Barrel, valve head and grip of a hand gun for purified water are to be one part, for 5 to 40 °C, 1.5 bar working and 4.5 bar proof pressure, and wiping with 70% ethanol. With x along the grip from the barrel's axis and z up from its parking place, the barrel stands in a 20.9 mm ring at z 0 to 6, takes an M14 x 1 nozzle below z −14 and a 4 mm cross pin for the lever at x −7.5, z 18.5, whose 10.6 mm trunnions carry the parked gun in notches with floors at z 13.2; at x 26 an M16 x 1 valve nut enters upwards from z 30, its 11.8 mm sleeve ends at z 48 and lets water out at z 41, and the valve's spring bears at z 68. A crown closes the head at z 72, welded in by a lip 14 mm wide with round ends at x −7 and 18.75, of which 0.3 mm melts away all round, a butt closes the grip at x 88 and feeds water in along z 57 through an 8.5 x 1.5 O-ring, a hand leans on the grip with 20 N at x 60, and 2,000 are needed a year.

Purified water must pick up nothing on its way, and the crown and butt have to be joined tightly without glue. Polypropylene suits both: it gives off no metal ions and welds ultrasonically.

A solid grip 22 mm thick would sink and warp. Head and grip are therefore hollow, with side walls of about 2.3 to 3 mm, and open at z 72 and x 88 so that straight, tapering cores can leave. These hollows stay dry. Water runs through a narrow pipe inside the grip to the valve chamber, whose wall is about 1.3 mm at its thinnest: at proof pressure 0.45 x 12 / (2 x 1.3) = 2.1 MPa.

The head's hollow ends where the crown's lip does, in a half round at x 18.75 - 0.3 = 18.45 at the top, tapering to x 18.05 at its floor. A hollow that runs on to x 19.8 on both sides of the valve chamber misses the lip by up to 2 mm; the seam stays unwelded there, and ethanol can creep in. The shorter hollow leaves the flanks beside the chamber up to about 6.5 mm thick, so the mould must hold its pressure longer to keep them from sinking.

From a ring gallery round the nut, a 2.5 mm passage rises at 45° to the top of the barrel's bore. It is drilled through the valve's mouth, so no outside hole needs a plug. The nut's thread is tapped after moulding.

The barrel is thickened to 20.5 mm where it stands in the ring, 0.2 mm clear a side. An eye with a 10 mm hole stands on the barrel's side away from the grip.

The model, in CadQuery:

```python
"""Gun body."""

from math import radians, sqrt, tan
import cadquery as cq

NOTCH_X = 55
NOTCH_FLOOR = 13.2
DOCK = 62.5
BARREL_D, COLLAR_D, COLLAR_Z, HEAD_Z, HEAD_TOP = 18, 20.5, (-14, -9), 37, 72
BAND_Z = (-1, 7.5)  # where the barrel is as thick as its collar, and bears in the ring
BARREL_BORE, THROAT_D, THROAT_Z, RISER_D, PASSAGE_D, PASSAGE_Z = 9, 7.6, 35.5, 4, 2.5, 61.4  # the way from valve to nozzle
NOZZLE_THREAD = 14
NOZZLE_GRIP = 5
GRIP = [(3, 16, 37, 70), (26, 20.5, 37.5, 71.5), (45, 22, 41, 74), (60, 22.5, 42, 76.5), (75, 22.5, 42.5, 78.5), (88, 22, 42, 77)]  # x, width, low, high
GRIP_ROOM = [(31, 15.5, 45.5, 69), (62, 16.4, 45, 73.9), (88, 17, 44.5, 74.5)]
CROWN = (-9, 25)  # from x, to x
HEAD_ROOM = [(38, 12.6, -6.3, 18.05), (HEAD_TOP, 13.4, -6.7, 18.45)]  # its mouth is the crown's lip less the 0.3 that melts
INLET_Z = 57
PIPE_D, PIPE_BORE, PIPE_TIP, PIPE_SHOULDER, PIPE_END = (11.8, 10.7), (4.6, 5.8), 8.5, 88.8, 92.3  # the way from butt to valve
HANGER_AT, HANGER_D, HANGER_HOLE, HANGER_T = (-17.5, 22.5), 18, 10, 4
VALVE_X, VALVE_Z, VALVE_BOSS, VALVE_THREAD = 26, 30, 24, 16
CHAMBER_D, CHAMBER_TOP, GALLERY_D, GALLERY_Z = 12, 68, 15, (10, 12.5)  # the plain gallery lies beyond the thread
NUT_RELIEF = 2.5
NUT_SEAT = 18
GLAND_DEPTH = 1.2
RELIEF_D = 14
NUT_LEAD, NUT_LEAD_TAPER = 0.9, tan(radians(20))  # leads the nut's O-ring into the valve's mouth, to ISO 3601-2
TRUNNION_D = 10.6
PIN_D = 4
PIN_SEAT = 3.92
LEVER_PIVOT = (NOTCH_X - DOCK, NOTCH_FLOOR + TRUNNION_D / 2)


def turned(*profile):
    """A profile of (diameter, z) corners, revolved about z."""
    points = [(d / 2, z) for d, z in profile]
    return cq.Workplane("XZ").polyline(points).close().revolve(360, (0, 0, 0), (0, 1, 0))


def lofted(rows, plane="YZ", ruled=False):
    """A body through round-ended sections: rows of (station, width, from, to)."""
    sections = [
        cq.Workplane(plane).workplane(offset=station).center(0, (low + high) / 2).slot2D(high - low, width, 90).val()
        for station, width, low, high in rows
    ]
    return cq.Workplane(obj=cq.Solid.makeLoft(sections, ruled))


UPWARD = cq.Plane((0, 0, 0), (0, -1, 0), (0, 0, 1))  # sections up the barrel
SPOUT_Z, RISER_TOP = COLLAR_Z[0] - NOZZLE_GRIP, PASSAGE_Z + PASSAGE_D / 2


def barrel_bore():
    return turned((0, SPOUT_Z), (BARREL_BORE, SPOUT_Z), (THROAT_D, THROAT_Z), (RISER_D + 0.6, HEAD_Z), (RISER_D, RISER_TOP), (0, RISER_TOP))


def valve_bore():
    gland, top, (low, high) = RELIEF_D + 2 * GLAND_DEPTH, CHAMBER_TOP - VALVE_Z, GALLERY_Z
    tapped = [(VALVE_THREAD, NUT_RELIEF), (VALVE_THREAD, low), (GALLERY_D, low), (GALLERY_D, high)]
    mouth = [(gland + 2 * NUT_LEAD * NUT_LEAD_TAPER, 0), (gland, NUT_LEAD), (gland, NUT_RELIEF)]
    bore = turned((0, 0), *mouth, *tapped, (CHAMBER_D, high + (GALLERY_D - CHAMBER_D) / 2), (CHAMBER_D, NUT_SEAT), (CHAMBER_D - 0.4, top), (0, top))
    return bore.translate((VALVE_X, 0, VALVE_Z))


def along_inlet(*profile):
    """A profile of (diameter, x) corners, revolved about the inlet's axis."""
    body = turned((0, profile[0][1]), *profile, (0, profile[-1][1]))
    return body.rotate((0, 0, 0), (0, 1, 0), 90).translate((0, 0, INLET_Z))


def pipe_bore():
    return along_inlet((PIPE_BORE[0], VALVE_X), (PIPE_BORE[1], PIPE_END))


def grip_room():
    """The dry hollow round the inlet pipe."""
    chamber = cq.Workplane("XY").center(VALVE_X, 0).circle(CHAMBER_D / 2 + 2).extrude(2 * HEAD_TOP)
    pipe = along_inlet((PIPE_D[0], VALVE_X), (PIPE_D[1], GRIP[-1][0]))
    return lofted(GRIP_ROOM, ruled=True).cut(chamber).cut(pipe)


def head_room():
    """The dry hollow that ends at the valve, round the barrel's riser and the web that holds the passage between them."""
    floor, shoulder = HEAD_ROOM[0][0], VALVE_Z + GALLERY_Z[1]
    valve = turned(
        (0, floor), (VALVE_THREAD + 4, floor), (VALVE_THREAD + 3.6, shoulder), (CHAMBER_D + 3.6, shoulder + 4), (CHAMBER_D + 3, HEAD_TOP), (0, HEAD_TOP)
    ).translate((VALVE_X, 0, 0))
    riser = turned((0, floor), (RISER_D + 3.6, floor), (RISER_D + 3, RISER_TOP + 2), (0, RISER_TOP + 2))
    slope = PASSAGE_Z + 2 * PASSAGE_D  # the web's top falls at 45 degrees from here, along the passage
    above = (
        cq.Workplane("XZ")
        .polyline([(0, slope), (VALVE_X, slope - VALVE_X), (VALVE_X, slope)])
        .close()
        .extrude(2 * PASSAGE_D, both=True)
    )
    web = (
        cq.Workplane("XY", origin=(VALVE_X / 2, 0, floor))
        .rect(VALVE_X, PASSAGE_D + 3.2)
        .extrude(RISER_TOP + 2 - floor, taper=0.6)
        .cut(above)
    )
    return lofted(HEAD_ROOM, UPWARD).cut(valve).cut(riser).cut(web)


def gun_form():
    (low, high), (foot, top) = COLLAR_Z, BAND_Z
    back, front = CROWN
    head = (
        cq.Workplane("XY", origin=((back + front) / 2, 0, HEAD_Z))
        .slot2D(front - back, BARREL_D)
        .extrude(HEAD_TOP - HEAD_Z)
    )
    inset = 2 * tan(radians(74))
    skirt = lofted([(HEAD_Z - 2, BARREL_D - 2 * inset, back + inset, front - inset), (HEAD_Z, BARREL_D, back, front)], UPWARD)
    barrel = turned((0, SPOUT_Z), (NOZZLE_THREAD, SPOUT_Z), (NOZZLE_THREAD, low), (BARREL_D, low), (COLLAR_D, low + 2), (COLLAR_D, high - 1.5), (BARREL_D, high + 1),
                    (BARREL_D, foot - 3), (COLLAR_D, foot), (COLLAR_D, top), (BARREL_D, top + 1.5), (BARREL_D, HEAD_Z), (0, HEAD_Z))
    valve = turned((0, 0), (VALVE_BOSS - 2, 0), (VALVE_BOSS, 1.5), (VALVE_BOSS, 8), (17, 20), (0, 20)).translate((VALVE_X, 0, VALVE_Z))
    pipe = along_inlet((PIPE_D[1], GRIP[-1][0]), (PIPE_D[1], PIPE_SHOULDER), (PIPE_TIP, PIPE_SHOULDER), (PIPE_TIP, PIPE_END - 1), (PIPE_TIP - 0.6, PIPE_END))
    hanger = (
        cq.Workplane("XZ", origin=(HANGER_AT[0], 0, HANGER_AT[1]))
        .circle(HANGER_HOLE / 2)
        .moveTo(0, HANGER_D / 2)
        .lineTo(12, HANGER_D / 2)
        .lineTo(12, -HANGER_D / 2)
        .lineTo(0, -HANGER_D / 2)
        .threePointArc((-HANGER_D / 2, 0), (0, HANGER_D / 2))
        .close()
        .extrude(HANGER_T / 2, both=True)
    )

    # the pin's boss, seat and lead-in
    pivot, reach, face = (LEVER_PIVOT[0], 0, LEVER_PIVOT[1]), BARREL_D / 2, BARREL_D / 2 - 0.1
    boss = turned((0, -face), (8.6, -face), (9, 0), (8.6, face), (0, face))
    seat = turned((0, -reach), (PIN_D + 0.4, -reach), (PIN_SEAT, 1 - reach), (PIN_SEAT, reach - 1), (PIN_D + 0.4, reach), (0, reach))
    boss, seat = [part.rotate((0, 0, 0), (1, 0, 0), 90).translate(pivot) for part in (boss, seat)]

    return (
        head.union(skirt)
        .union(barrel)
        .union(valve)
        .union(lofted(GRIP))
        .union(pipe)
        .union(hanger)
        .union(boss)
        .cut(seat)
    )


# drilled through the valve's mouth, from the gallery to the top of the riser
passage = (
    cq.Workplane(cq.Plane((0, 0, PASSAGE_Z), (0, 1, 0), (1, 0, -1)))
    .circle(PASSAGE_D / 2)
    .extrude(VALVE_X * sqrt(2))
)

result = (
    gun_form()
    .cut(barrel_bore())
    .cut(valve_bore())
    .cut(pipe_bore())
    .cut(grip_room())
    .cut(head_room())
    .cut(passage)
)
```
